The rear end of a jet target drone is a hollow cone, split along the vertical centre plane. This is its left half.
- Stations run aft from the cone's front seam, heights from the fuselage axis.
- Outline, bottom/top/half width: -132/173/152 at 30 mm, -75/139/107 at 230. At 500 it ends in a circle of 31 mm radius, centred 45 mm up.
- In front it lies on a ring with M5 threads 12 mm behind the seam, at 22.5 and 67.5 degrees above and below the horizontal.
- At the rear it takes a turned tip with a spigot of 28 mm radius, 14 mm long.
- A small scoop outside has its mouth at 160 mm and feeds air into the tail through the skin at 172 mm. Both lie 13 degrees above the horizontal, seen from the middle of the outline's widest line there, which puts them about 40 mm up.
- Air flows past at a dynamic pressure of 45 kPa; it lands in the sea.
- Needed: 40 a year.

The cone shrinks from about 314 mm across to 62 while its centre rises, so this is a pressed shape. I use 2 mm 5052, which can be pressed this far and then welded to the opposite half. The edge on the centre plane stands back 0.1 mm, a close butt joint for TIG that is dressed flush before painting.

At the tip the inner radius is 28.9 mm, which leaves 0.9 mm round the 28 mm spigot for adhesive. The cone widens forward and the spigot doesn't, so 14 mm further in the gap is 4 mm at the top and 5.5 at the bottom. It takes a thickened epoxy that doesn't run out of such a wedge. The load is small: 45 kPa on a circle of 31 mm radius is 136 N, or 0.06 MPa over the spigot's 2460 mm2. In front, four countersunk M5 holes let the whole cone come off. Their heads are the small kind, 1.25 mm deep, since a standard cone would cut through 2 mm.

The scoop needs only one 10 mm hole, 12 mm behind its mouth. The front edge stops 0.5 mm behind the seam line, so painted edges don't touch.

The part in CadQuery (millimetres):

```python
"""Tail cone left.

x runs aft, and the cone's front seam is at x = 5520; z = 0 is the fuselage axis, and left is -y."""

import math
import cadquery as cq

RADIUS, WALL = 240, 2
FIT, SEAM = 0.1, 0.5  # room under a skin, half the gap at a panel's end
BODY = [  # station, bottom, top, half width, height of the widest line, fullness of the upper half
    (110, -58, -24, 17, -41, 2), (310, -101, 37, 69, -32, 2), (683, -165, 131, 148, -17, 2),
    (1060, -204, 187, 196, 0, 2), (1500, -228, 223, 225, 0, 2), (2100, -RADIUS, RADIUS, RADIUS, 0, 2),
    (4585, -RADIUS, RADIUS, RADIUS, 0, 2), (4820, -226, 228, 227, 0, 2.65), (5050, -205, 215, 210, 0, 2.75),
    (5280, -175, 201, 188, 0, 2.7), (5550, -132, 173, 152, 0, 2.3), (5750, -75, 139, 107, 20, 2), (6020, 14, 76, 31, 45, 2),
]
TAIL_TIP = BODY[-1][0]
CONE_X = 5520
ROW = 12
SCOOP_X = 5680
SCOOP_R = 12
SCOOP_ANGLE = 13
CLEAR = 5.5  # M5
SMALL_HEAD = 8  # small-head countersunk screws, for thin skins


def sin(degrees):
    return math.sin(math.radians(degrees))


def cos(degrees):
    return math.cos(math.radians(degrees))


def spread(first, last, count):
    return [first + (last - first) * k / (count - 1) for k in range(count)]


def blend(rows, x):
    """The row at x, on a smooth curve through the rows that never overshoots them."""
    if not rows[0][0] < x < rows[-1][0]:
        a, b = rows[:2] if x <= rows[0][0] else rows[-2:]
        return [u + (v - u) * (x - a[0]) / (b[0] - a[0]) for u, v in zip(a[1:], b[1:])]
    k = max(i for i, row in enumerate(rows) if row[0] <= x)
    h = rows[k + 1][0] - rows[k][0]
    t, out = (x - rows[k][0]) / h, []
    for i in range(1, len(rows[0])):
        rates = [(rows[j + 1][i] - rows[j][i]) / (rows[j + 1][0] - rows[j][0]) for j in (max(k - 1, 0), k, min(k + 1, len(rows) - 2))]
        p, q = (2 * a * b / (a + b) if a * b > 0 else 0 for a, b in zip(rates, rates[1:]))
        out.append((1 + 2 * t) * (1 - t) ** 2 * rows[k][i] + t * (1 - t) ** 2 * h * p + t * t * (3 - 2 * t) * rows[k + 1][i] + t * t * (t - 1) * h * q)
    return out


def curve(points):
    return cq.Edge.makeSpline(points, parameters=list(range(len(points))))


def countersunk():
    """The room of a flush screw's hole; the cone runs on above the face, which may be curved."""
    r, head = CLEAR / 2, SMALL_HEAD / 2
    cone = cq.Solid.makeLoft([
        cq.Wire.makeCircle(head + z, cq.Vector(0, 0, z), cq.Vector(0, 0, 1))
        for z in spread(0.6, r - head, 3)
    ])
    return cq.Workplane(obj=cone).union(cq.Workplane("XY").circle(r).extrude(-13))


def outline(x, angle):
    bottom, top, half, mid, n = blend(BODY, x)
    high, n = (top - mid, n) if sin(angle) > 0 else (mid - bottom, 2)
    r = (abs(cos(angle) / half) ** n + abs(sin(angle) / high) ** n) ** (-1 / n)
    return cq.Vector(x, r * cos(angle), mid + r * sin(angle))


def slopes(x, angle):
    return outline(x + 0.5, angle) - outline(x - 0.5, angle), outline(x, angle + 0.01) - outline(x, angle - 0.01)


def on_skin(x, angle):
    along, around = slopes(x, angle)
    return cq.Plane(outline(x, angle), xDir=along, normal=around.cross(along))


def under_skin(x, angle, depth):
    """The point moved in off the skin by depth, and slid back along it into its own section."""
    along, around = slopes(x, angle)
    normal = around.cross(along).normalized()
    return outline(x, angle) - normal * depth + along * (depth * normal.x / along.x)


def half_ring(x, depth):
    """Points on the half of a section, up to the gap from its parting."""
    short = math.degrees(FIT / (blend(BODY, x)[2] - depth))
    return [under_skin(x, a, depth) for a in spread(-90 + short, 90 - short, 25)]


def section(x):
    out, inner = half_ring(x, 0), half_ring(x, WALL)
    return cq.Wire.assembleEdges([
        curve(out),
        cq.Edge.makeLine(out[-1], inner[-1]),
        curve(inner[::-1]),
        cq.Edge.makeLine(inner[0], out[0]),
    ])


def stations(x0, x1):
    return spread(x0, x1, round((x1 - x0) / 30) + 1)


def make_tail_cone_right():
    """Half a shell with its countersunk M5 holes, and the scoop's plain hole."""
    shell = cq.Workplane(obj=cq.Solid.makeLoft([section(x) for x in stations(CONE_X + SEAM, TAIL_TIP)]))
    room = countersunk().val()
    for angle in spread(-67.5, 67.5, 4):
        shell = shell.cut(cq.Workplane(obj=room.moved(on_skin(CONE_X + ROW, angle).location)))
    scoop_hole = (
        cq.Workplane(on_skin(SCOOP_X + SCOOP_R, SCOOP_ANGLE))
        .circle((SCOOP_R - 2) / 2)
        .extrude(6 * WALL, both=True)
    )
    return shell.cut(scoop_hole)


part = make_tail_cone_right()

result = part.mirror("XZ")
```
